The rear wall of a parts washer's tub is only 1 mm steel, and the lid's stay pulls on it at one spot. Design a piece to go between the stay's bracket and the wall, so that the wall does not buckle or tear.

Use the stay's pin axis as the height datum. The bracket has a flat steel back, 20 mm wide, reaching from 7 mm above the datum to 56 mm below. The pin must end up 20 mm off the wall, and the bracket puts it 18.5 mm off its own back. The wall is flat from 7 mm above the datum, where the rim's bend begins, down to 85 mm below, where a shelf's edge lies.

With the lid forced back, the pin is pulled up with 293 N and away from the wall with 92 N. The wall must not be pierced, as it holds fluid. 20,000 a year.

Because the wall may not be pierced, the plate is spot welded, and the welds should lie well apart. The 20 mm between pin and wall, less the bracket's 18.5 mm, sets the thickness at 1.5 mm. DC01 welds readily to both neighbours. One stroke blanks the whole outline, and powder coating follows welding.

The middle is 24 mm wide and backs the bracket over its full height, from 7 mm above the pin to 56 mm below. That length matters: the upward pull, acting 20 mm off the wall, tries to lever the lower end away. Length alone does not hold that end, so a spot weld must go there too, through the bracket's back, the plate and the wall, on the centre line 46 mm below the pin. About the plate's top edge the two pulls make 293 × 20 + 92 × 7 = 6504 N mm. Spots in the wings alone, 20 mm below that edge, would drag at the wall with 325 N; the low spot, 53 mm below it, takes the same moment with 123 N.

Two wings, 19 mm high, widen the plate to 72 mm, centred 13 mm below the pin. They carry the outward pull into a strip of wall more than three times as wide as the bracket. They also leave room for weld spots beside the bracket, which is already in place by then. Wing ends have 9 mm radii and the inner corners 3 mm, so no sharp corner digs into the thin wall.

The part in FreeCAD (millimetres):

```python
"""Wall plate. A doubler under the wall bracket, with a weld wing on each side."""

import math

import FreeCAD as App
import Part
from FreeCAD import Vector

STAY_T = 1.5
PLATE_W = 24
WALL_TOP = 7
WALL_DROP = 56
WING_SPAN = 72
WING_W = 19
WING_Z = -13
WING = [(PLATE_W / 2, -WALL_DROP, 2), (PLATE_W / 2, WING_Z - WING_W / 2, 3), (WING_SPAN / 2, WING_Z - WING_W / 2, 9),
        (WING_SPAN / 2, WING_Z + WING_W / 2, 9), (PLATE_W / 2, WING_Z + WING_W / 2, 3), (PLATE_W / 2, WALL_TOP, 2)]
WALL_PLATE = WING + [(-x, y, r) for x, y, r in WING[::-1]]


def outline(corners):
    """A face from corners (x, y, radius)."""
    points = [Vector(x, y, 0) for x, y, r in corners]
    arcs = []
    for i, (x, y, r) in enumerate(corners):
        p = points[i]
        u = (points[i - 1] - p).normalize()
        v = (points[(i + 1) % len(points)] - p).normalize()
        half = u.getAngle(v) / 2
        setback = r / math.tan(half)
        middle = p + (u + v).normalize() * (r / math.sin(half) - r)
        arcs.append((p + u * setback, middle, p + v * setback))

    edges = []
    for i, (start, middle, end) in enumerate(arcs):
        edges.append(Part.LineSegment(arcs[i - 1][2], start).toShape())
        edges.append(Part.Arc(start, middle, end).toShape())
    return Part.Face(Part.Wire(edges))


plate = outline(WALL_PLATE).extrude(Vector(0, 0, STAY_T))

result = plate
Part.show(result)
```
